On one side a robot's wrist swings in a 60 × 78 × 10 ball bearing, and the pivot piece inside it must also house the 10 mm shaft that brings the drive to the tool; it carries about 1.1 kN across its axis. With the wrist's cheek as zero and counting outward, it fits a 44 mm bore in that cheek, which has four M4 threads on a 52 mm circle, and holds the large bearing at 5 to 15 mm, two 10 × 22 × 6 bearings for the shaft at 9 to 15 and 21 to 27, and a 10 × 20 × 4 seal at 16 to 20. From 22 mm on, a pulley with a 30 mm recess turns over its end, with the belt's middle at 28 mm, and a bevel pinion needs room at the inner end, as does its mating gear, which reaches 2 mm past the cheek's face and up to 14 mm from the shaft's axis; a year's output is 300.

Everything here must share one axis, so I turn all the seats on one piece. It is C45, since the walls get thin: the screw holes leave only 1.75 mm under the large bearing's ring, and the nose has 3 mm round its bearing.

A 43.96 mm spigot, 2.5 long, goes into the cheek, and the 60 mm seat stands outside it. A 66 mm shoulder follows that stops the inner ring and stays clear of the outer one. Last comes a nose of 28 mm, which ends at 27 mm.

The nose runs inside the pulley, 1 mm clear all round. It carries the outer shaft bearing to within about 4 mm of the belt's middle, so the belt's pull hardly bends the shaft.

Inside, a 36 mm recess makes room for the pinion's mating gear, which would foul a 22 mm bore; the pinion alone would not. The seal sits between the two bearings and keeps the grease off the belt. Four 4.5 mm holes, drilled in a jig, take long screws into the cheek.

The model, in CadQuery:

```python
"""Trunnion, turned about z: the cheek's face lies at z = 54, and +z points outward."""

import cadquery as cq

CLEAR = {3: 3.4, 4: 4.5, 5: 5.5, 6: 6.6, 8: 9, 10: 11, 12: 13.5}  # ISO 273 medium
SPIGOT_PLAY = 0.04
GRIP = 0.01
INPUT_SEAT = 22.01
PIVOT_BOSS = 69
NEAR_CHEEK = 54
BEVEL_BACK, TRUNNION_NOSE = 63, 81  # the nose carries the outer bearing into the pulley, under the belt
J6_SEAL = (10, 20, 4)
J6_SEAL_AT = 70

start = NEAR_CHEEK - 2.5
flange = 71
edge = 0.3  # chamfer of each outer corner

spigot = (44 - SPIGOT_PLAY) / 2
boss = (60 + GRIP) / 2
seat = INPUT_SEAT / 2
seal = J6_SEAL[1] / 2
seat_end = BEVEL_BACK + 6
seal_end = TRUNNION_NOSE - 6

# Points (radius, z) along the outside
outside = [
    (spigot - edge, start), (spigot, start + edge), (spigot, NEAR_CHEEK),
    (boss - edge, NEAR_CHEEK), (boss, NEAR_CHEEK + edge), (boss, PIVOT_BOSS),
    (33 - edge, PIVOT_BOSS), (33, PIVOT_BOSS + edge), (33, flange - edge), (33 - edge, flange),
    (14, flange), (14, TRUNNION_NOSE - edge), (14 - edge, TRUNNION_NOSE),
]

# Points (radius, z) along the bore
inside = [
    (18 + edge, start), (18, start + edge), (18, 57.5),
    (seat + edge, 57.5), (seat, 57.5 + edge), (seat, seat_end),
    (9 + edge, seat_end), (9, seat_end + edge), (9, J6_SEAL_AT - edge), (9 + edge, J6_SEAL_AT),
    (seal, J6_SEAL_AT), (seal, seal_end - edge), (seal + edge, seal_end),
    (seat, seal_end), (seat, TRUNNION_NOSE - edge), (seat + edge, TRUNNION_NOSE),
]

blank = (
    cq.Workplane("XZ")
    .polyline(outside + inside[::-1])
    .close()
    .revolve(360, (0, 0), (0, 1))
)

result = (
    blank.copyWorkplane(cq.Workplane("XY", origin=(0, 0, flange)))
    .polarArray(52 / 2, 45, 360, 4)
    .hole(CLEAR[4], flange - NEAR_CHEEK)
)
```
